To park a camera dolly, the user turns this wheel with a thumb and it drives a non-rotating M6 stud, with the brake foot on it, down on to the floor with 50 N. It lies in a pocket 31 mm across and 5 mm deep, whose 2 mm floor has a 10 mm hole on the axis; a lid closes the pocket, and an acetal washer 11 mm across and 1 mm thick goes between wheel and lid to take the thrust. The plate's edge passes 8.4 to 10 mm from the axis, where the thumb reaches in; 500 a year, used indoors.

The wheel is a nut that can turn but not travel. A 30 mm diameter fits the pocket with 0.5 mm all round and brings the rim at least 5 mm out of the plate's edge for the thumb. Pressing with 50 N takes about 0.2 x 6 mm x 50 N = 60 N mm, or 4 N at the rim.

It is turned from 6061 bar and anodised red so that the control is easy to find. A hub of 9.92 mm runs in the floor's 10 mm hole and centres the wheel. It is 1.8 mm long, so it stays inside the 2 mm floor, and it lengthens the M6 thread to 5.6 mm.

A 25 mm dish, 0.5 mm deep, takes the washer. The stack is 4.3 - 0.5 + 1 = 4.8 mm in a 5 mm pocket: 0.2 mm of float, with the rim never nearer the lid than 0.5 mm.

The part in CadQuery (millimetres):

```python
"""Thumbwheel."""

import cadquery as cq

EDGE_BREAK = 0.3
CHAMFER = 0.5
BRAKE_THREAD = 6
THUMBWHEEL_D, THUMBWHEEL_T, THUMBWHEEL_RIM, THUMBWHEEL_DISH = 30, 4.3, 2.5, 0.5
THUMBWHEEL_HUB, THUMBWHEEL_HUB_L, THUMBWHEEL_PLAY = 10, 1.8, 0.08

wheel = (
    cq.Workplane("XY")
    .circle(THUMBWHEEL_D / 2)
    .extrude(THUMBWHEEL_T)
    .faces("<Z or >Z")
    .edges()
    .chamfer(CHAMFER)
)
hub = (
    cq.Workplane("XY")
    .circle((THUMBWHEEL_HUB - THUMBWHEEL_PLAY) / 2)
    .extrude(-THUMBWHEEL_HUB_L)
    .faces("<Z")
    .edges()
    .chamfer(EDGE_BREAK)
)

result = (
    wheel.union(hub)
    .cut(
        cq.Workplane("XY", origin=(0, 0, THUMBWHEEL_T))
        .circle(THUMBWHEEL_D / 2 - THUMBWHEEL_RIM)
        .extrude(-THUMBWHEEL_DISH)
    )
    .cut(
        cq.Workplane("XY", origin=(0, 0, THUMBWHEEL_T))
        .circle(BRAKE_THREAD / 2)
        .extrude(-(THUMBWHEEL_T + THUMBWHEEL_HUB_L))
    )
)
```
